- Outer cover on the right of a ball launcher's throwing head. It hides the head's screws and one motor, and the owner takes it off to change wheels.
- Datum: on the barrel's axis, midway between the wheels; x right, y rearward, z up.
- It meets the head's shell along a seam. Seen from the front, this is an arc of 38 mm radius about the axis up to z ±23.3, then straight lines from x 30 there to x 36 at z ±90. Near the seam the shell is about 135 mm high and reaches from y -34 to 35.
- The shell's 2 mm wall has two openings 6.6 mm wide: y 17, z 27.4 to 31, and y -16.4, z -31 to -27.4.
- Motor: axis at z 44, 28 mm across, reaching x 52 with its socket. It takes 18 W and needs air.
- Keep within x 72, for the folded side trough. 3,000 a year.

Because the trim comes off at every wheel change, it has no screws. Two snap arms reach from its flank into the shell's openings and catch behind the wall by 0.6 mm.

The arms taper from about 2.6 mm thick at the flank, where the window's draft cuts into them, to 2.1 mm at the barb. The shorter one is about 27 mm long, so it strains by 1.5 x 2.6 x 0.6 / 27² = 0.32 % as it snaps in. ABS takes that many times. A window in the flank in front of each barb lets the mould form it without a slide, and later admits a small screwdriver to free it.

The shell is 2 mm thick and follows the head's outline, narrowing outward. The flank leans by 6° and stands at x 60 on the axis. Behind the motor's socket that leaves about 10 mm for the leads to bend.

Six slots, 18 x 2.5 mm, let air to the motor. The edge follows the seam with 0.05 mm of clearance.

The model, in FreeCAD:

```python
"""Right trim."""

import math
import FreeCAD as App
import Part
from FreeCAD import Vector

DRAFT = 0.6  # on ribs, bosses and bores
HEAD_WALL = 2
TRIM_ROWS = [(28, 68, 33, 34.5, 25, 21), (41, 64.3, 29.3, 32, 22, 19), (54, 59, 23.6, 28.5, 18, 16), (68, 51.5, 16, 24, 12, 12)]  # x, half height, front, rear, corner radii
BAND_WAIST, BAND_END, BAND_RING = 30, 34.5, 38
FLANK_MID, FLANK_LEAN, FLANK_CHAMFER = 60, 6, 1.2
SNAPS = [(17, 1), (-16.4, -1)]  # y, and above or below the barrel
SNAP_EDGE, SNAP_WIDTH = 31, 6
SIDE = "YZ"
FRONT = "XZ"


def tan(degrees):
    return math.tan(math.radians(degrees))


def level(plane, at, u=0, v=0):
    return Vector(at, u, v) if plane == SIDE else Vector(u, at, v)


def rect(u0, u1, v0, v1, radius=0):
    return [(u0, v0, radius), (u1, v0, radius), (u1, v1, radius), (u0, v1, radius)]


def flipped(points, u=1, v=1):
    return [(u * p[0], v * p[1], *p[2:]) for p in points]


def sketch(plane, at, corners, grow=0):
    """A closed outline through corners (u, v) or (u, v, radius), moved outward by grow."""
    spots = [Vector(p[0], p[1], 0) for p in corners]
    sense = math.copysign(1, sum(a.cross(b).z for a, b in zip(spots, spots[1:] + spots[:1])))
    turns = []
    for before, spot, after, corner in zip(spots[-1:] + spots, spots, spots[1:] + spots[:1], corners):
        come, go = (spot - before).normalize(), (after - spot).normalize()
        spot = spot + Vector(come.y + go.y, -come.x - go.x, 0) * (sense * grow / (1 + come.dot(go)))
        if len(corner) > 2 and corner[2]:
            radius = max(corner[2] + grow * sense * math.copysign(1, come.cross(go).z), 0.3)
            half = math.acos(come.dot(go)) / 2
            turn = (spot - come * (radius * math.tan(half)),
                    spot + (go - come).normalize() * (radius * (1 / math.cos(half) - 1)),
                    spot + go * (radius * math.tan(half)))
        else:
            turn = (spot,)
        turns.append([level(plane, at, p.x, p.y) for p in turn])
    edges = []
    for turn, following in zip(turns, turns[1:] + turns[:1]):
        if len(turn) > 1:
            edges.append(Part.Arc(*turn).toShape())
        if (following[0] - turn[-1]).Length > 1e-5:
            edges.append(Part.LineSegment(turn[-1], following[0]).toShape())
    return Part.Wire(edges)


def pad(plane, corners, start, end, draft=0, grow=0):
    """Extrudes an outline from one level to another; it narrows on the way by draft, or widens if that is negative."""
    outline = sketch(plane, start, corners, grow)
    if draft:
        return Part.makeLoft([outline, sketch(plane, end, corners, grow - abs(end - start) * tan(draft))], True, True)
    return Part.Face(outline).extrude(level(plane, end) - level(plane, start))


def head_loft(inset):
    def section(x, height, front, rear, front_r, rear_r):
        upper = [(rear, height, rear_r), (5 - front, height, front_r), (-front, 24, 60)]
        return sketch(SIDE, x, upper + flipped(upper, v=-1)[::-1], -inset)

    return Part.makeLoft([section(*row) for row in TRIM_ROWS], True, False, False, 8)


def head_skin(inset):
    """A trim, as a solid."""
    flank = [(0, -90), (FLANK_MID - 90 * tan(FLANK_LEAN), -90), (FLANK_MID + 90 * tan(FLANK_LEAN), 90), (0, 90)]
    skin = head_loft(inset).common(pad(FRONT, flank, -50, 50, grow=-inset)).Solids[0]
    if not inset:
        planes = [f for f in skin.Faces if isinstance(f.Surface, Part.Plane)]
        skin = skin.makeChamfer(FLANK_CHAMFER, max(planes, key=lambda f: f.CenterOfMass.x).Edges)
    return skin


def band(grow):
    """All that lies inside the seam between a shell and its trim."""
    waist = math.sqrt(BAND_RING ** 2 - BAND_WAIST ** 2)
    inside = pad(FRONT, [(-20, -90), (BAND_END + 1.5, -90), (BAND_WAIST, -waist), (BAND_WAIST, waist), (BAND_END + 1.5, 90), (-20, 90)], -90, 90, grow=grow)
    ring = Part.makeCylinder(BAND_RING + grow, 180, Vector(0, 90, 0), Vector(0, -1, 0))
    return inside.fuse(ring).removeSplitter()


TRIM_VENTS = [rect(-4, 14, up * z - 1.25, up * z + 1.25, 1.2) for z in (38, 43, 48) for up in (-1, 1)]  # cool the wheel motors
SNAP_X = 28.3  # the barbs catch behind the shell's wall here


def snap_window(y, up):
    """The vent through which the mould forms a barb, and a small screwdriver frees it."""
    return flipped(rect(y - SNAP_WIDTH / 2 - 0.5, y + SNAP_WIDTH / 2 + 0.5, SNAP_EDGE - 0.1, SNAP_EDGE + 3.4), v=up)


trim = head_skin(0)
trim = trim.fuse(pad(FRONT, rect(BAND_WAIST - 1, BAND_WAIST + 2.2, 23.5, 28.5), 33, TRIM_ROWS[0][3] - 0.2))  # land for the gate
trim = trim.cut(band(0.05))
trim = trim.cut(head_skin(HEAD_WALL))
for y, up in SNAPS:
    root = FLANK_MID + up * SNAP_EDGE * tan(FLANK_LEAN) - 1
    barb = pad(FRONT, flipped([(root, SNAP_EDGE - 3), (root, SNAP_EDGE - 0.1), (SNAP_X, SNAP_EDGE - 0.1), (SNAP_X, SNAP_EDGE + 0.6),
        (SNAP_X - 0.8, SNAP_EDGE + 0.6), (SNAP_X - 4, SNAP_EDGE - 1), (SNAP_X - 4, SNAP_EDGE - 2.1)], v=up), y - 5, y + 5)
    barb = barb.common(pad(SIDE, rect(y - SNAP_WIDTH / 2, y + SNAP_WIDTH / 2, -50, 50), SNAP_X - 5, 70, -DRAFT))
    trim = trim.fuse(barb)
    trim = trim.cut(pad(SIDE, snap_window(y, up), SNAP_X + 1, 70, -DRAFT))
for vent in TRIM_VENTS:
    trim = trim.cut(pad(SIDE, vent, 48, 70))

result = trim.removeSplitter()
Part.show(result)
```
